An overhung crank pin in a robot arm carries 93 kN at a point 33 mm from its shoulder. The root of that shoulder is the most stressed place on the pin, and it has a 5 mm fillet that may not be reduced.

- Pin: 50.02 mm, stepping up to a shoulder of 69.98 mm, whose edge has a 1 mm chamfer.
- A tapered roller bearing of 50 mm bore must be clamped toward the shoulder by a locknut, square to the pin. Its bore has only a small chamfer, so it can't sit against the fillet.
- The bearing's face is to stand 6 mm from the shoulder.
- A 70 mm seal is pushed over from the bearing's side, and its lip runs on the shoulder.
- Greased, closed room; 600 a year.

If the bearing met the shoulder directly, it would ride up on the fillet and sit askew. A loose ring between them keeps the generous fillet and still gives the bearing a flat, square seat.

It is 6 mm long and turned from C45, as it only passes on the clamping force. The bore is 50.1 mm and slips over the pin. Toward the shoulder it opens in a 45° countersink 5 mm deep. A cone is simpler to turn than a matching radius, and it clears the fillet by about 1.5 mm at the middle.

The outside is 69 mm, just under the shoulder, whose own chamfer lifts the seal's lip the last 0.5 mm, so the lip slides across without catching. Its edges have 1 mm chamfers for the same reason. A flat ring from 60 to 67 mm is left to bear on the shoulder.

CAD program (CadQuery, mm):

```python
"""Fillet ring."""

import cadquery as cq

LEAD_IN = 1
EDGE = 0.5
RUN = 0.1
PIN_D = 50
PIN_FILLET = 5
SLEEVE_D = 70


def shoulder_sleeve(d, bore, length):
    """Its upper end is countersunk to clear a pin's fillet."""
    outer, inner = d / 2, bore / 2
    return (
        cq.Workplane("XZ")
        .polyline([
            (outer - LEAD_IN, 0),
            (outer, LEAD_IN),
            (outer, length - LEAD_IN),
            (outer - LEAD_IN, length),
            (inner + PIN_FILLET, length),
            (inner, length - PIN_FILLET),
            (inner, EDGE),
            (inner + EDGE, 0),
        ])
        .close()
        .revolve(360, (0, 0), (0, 1))
    )


result = shoulder_sleeve(SLEEVE_D - LEAD_IN, PIN_D + RUN, PIN_FILLET + 1)
```
